A clear air-filter bowl under 1.0 MPa needs a shell that catches fragments if it cracks, leaves the water level visible and lets a hand twist the bowl by 30° without sharing its thrust. Measured below the port axis, the bowl tapers from Ø55.8 at 32 mm to Ø54.3 at 112 mm, rounds into a foot at 133.5 mm, and carries six lugs, 14.8 mm wide, between 31 and 40 mm; the body's Ø60.8 mouth surrounds everything above 41 mm. A Ø8 drain shank with an 11 × 2 mm key comes up from below, its inner nut clamping bowl and shell; at the front, midway between two lugs, a lock button with a dovetail groove, 12.4 mm at its mouth and 14.2 mm inside, slides 4 mm against a Ø3 spring of up to 5 N that stands from 60 to 42 mm; 120,000 a year, −5 to 60 °C.

To show the water and hold back fragments, the shell must be clear and tough, so it is moulded in polycarbonate with a polished tool. The wall is 1.8 to 2 mm thick and follows the bowl's taper with about 0.2 mm of space. Whether it stops the pieces of a bursting bowl has to be tested.

Six notches in the rim, 14.9 mm wide at the foot, fit over the lugs and turn the bowl by their sides. They end just below the lugs without touching them, so the bowl's thrust goes into the body alone.

Two dovetail rails, 13.8 mm over their heads, hold the lock button with 0.2 mm of play on each side. The 6.4 mm channel between them takes the spring, and the shelf at its foot carries the spring and stops the button after 4 mm.

The floor has a Ø8.2 hole with a slot for the drain's key, so the drain cannot turn while its nut is tightened.

The mould parts at the foot of the notches, where the shell is widest, and one slide forms the channel.

The part in CadQuery (millimetres):

```python
"""Guard."""

import math

import cadquery as cq

LUGS = 6
GAP_W = 15.6
LUG_W = GAP_W - 0.8
GUARD_R, GUARD_T, GUARD_TOP, HEEL_Z, GUARD_BOTTOM = 30, 1.8, -33, -131, -135.3
NOTCH_Z = -40.5  # the bowl's lugs pass through notches in the guard's rim, which turn it
BUTTON_BACK = -33.5
RAIL_TOP, RAIL_Z, RAIL_PLAY = -46.5, -62, 0.2
SHELF_Z = -60
CHANNEL_W = 6.4
SHANK_R = 4
KEY_L = 11
KEY_W = 2


def level(z):
    return cq.Workplane("XY", origin=(0, 0, z))


def outline(points):
    """A closed outline; a third number rounds that corner."""
    sketch = cq.Sketch().polygon([p[:2] for p in points + points[:1]])
    for x, y, radius in (p for p in points if len(p) == 3):
        sketch = sketch.vertices(cq.NearestToPointSelector((x, y, 0))).fillet(radius).reset()
    return sketch


def turned(points):
    """Revolves (radius, height) points about the Z axis."""
    return cq.Workplane("XZ").placeSketch(outline(points)).revolve(360, (0, 0, 0), (0, 1, 0))


def drain_key(play=0):
    """Keeps the drain housing from turning in the guard"""
    return level(GUARD_BOTTOM).rect(KEY_L + play, KEY_W + play).extrude(GUARD_T - 0.2 + play)


def dovetail():
    """The section of the guard's rails, over which the lock button snaps and slides"""
    root, head = 6, 6.9
    side = [(root, 1.5 - GUARD_R), (root, BUTTON_BACK + 2.3), (head, BUTTON_BACK + 1.4), (head - 0.4, BUTTON_BACK + RAIL_PLAY)]
    return outline(side + [(-x, y) for x, y in reversed(side)])


hole, inner, heel = SHANK_R + 0.1, GUARD_R - GUARD_T, HEEL_Z

rails = level(RAIL_Z).placeSketch(dovetail()).extrude(RAIL_TOP - RAIL_Z)
channel = (
    cq.Workplane("XZ", origin=(0, -inner, SHELF_Z))
    .center(0, 10)
    .rect(CHANNEL_W, 20)
    .extrude(8)
)

outside = turned([(0, GUARD_TOP), (GUARD_R - 0.1, GUARD_TOP), (GUARD_R, NOTCH_Z), (GUARD_R - 0.9, heel, 9), (9, GUARD_BOTTOM), (0, GUARD_BOTTOM)])
inside = turned([(0, GUARD_TOP), (inner - 0.1, GUARD_TOP), (inner - 1, heel + 1.5, 9 - GUARD_T), (8.7, GUARD_BOTTOM + GUARD_T),
                 (hole, GUARD_BOTTOM + GUARD_T), (hole, GUARD_BOTTOM), (0, GUARD_BOTTOM)])
guard = rails.cut(channel).union(outside).cut(inside)

notch_h = GUARD_TOP - NOTCH_Z
flare = 2 * notch_h * math.tan(math.radians(0.8))
notch = (
    cq.Workplane("XY", origin=(inner, 0, NOTCH_Z))
    .rect(6, LUG_W + 0.1)
    .workplane(offset=notch_h)
    .rect(6 + flare, LUG_W + 0.1 + flare)
    .loft()
)
for i in range(LUGS):
    guard = guard.cut(notch.rotate((0, 0, 0), (0, 0, 1), i * 360 / LUGS))

result = guard.cut(drain_key(0.2))
```
